This is the upper half of a folding brace that keeps a table's leg from folding in.

Datum: the anchor pivot on the table top, a steel shoulder 10 mm in diameter and 4.5 mm long, on which the bar turns. The elbow pivot, a 6 mm shoulder, is 196 mm away. There a second bar joins on, side by side with this one.

The elbow is pressed just past straight to lock. A stop on the second bar then catches this bar's edge, 35 mm from the elbow. The stop's face is 12 mm from the second bar's centre line. Lock between 3 and 4 degrees past straight.

The whole brace is 409 mm between its end pins and takes 380 N in compression. At the elbow the thrust line runs 9 mm to one side of this bar. Outdoor use; 40,000 a year.

The stop settles the width. A 20 mm bar has its edge 10 mm from its centre line, which leaves 2 mm to the stop. Over 35 mm that gives 3.3 degrees past straight.

Thickness comes from buckling. At 4 mm the brace buckles at about 1,320 N, and the offset thrust bends the bar to about 130 MPa at the elbow hole. At 3 mm the buckling load is 560 N, and the growing bend would pass 500 MPa, far over the yield of soft steel. The 4 mm bar also leaves 0.5 mm of end play on the 4.5 mm shoulder.

It is a flat DC01 blank, so the die only pierces two holes and cuts the outline. The holes are 10.3 and 6.3 mm, for free turning after powder coating. The ends run 11 mm past the hole centres and are rounded to 9.5 mm, as hands come near them.

The part in CadQuery (millimetres):

```python
"""Straight bar."""

import cadquery as cq

PLAY = 0.3
SHOULDER_D = 10
BAR_W, BAR_T, BAR_END, BAR_R = 20, 4, 11, 9.5
STRAIGHT_CENTRES = 196
ELBOW_D = 6

bar = (
    cq.Workplane("XY", origin=(0, 0, STRAIGHT_CENTRES / 2))
    .box(BAR_T, BAR_W, STRAIGHT_CENTRES + 2 * BAR_END)
    .edges("|X")
    .fillet(BAR_R)
)

holes = (
    cq.Workplane("YZ")
    .circle((SHOULDER_D + PLAY) / 2)
    .extrude(BAR_T, both=True)
    .moveTo(0, STRAIGHT_CENTRES)
    .circle((ELBOW_D + PLAY) / 2)
    .extrude(BAR_T, both=True)
)

result = bar.cut(holes)
```
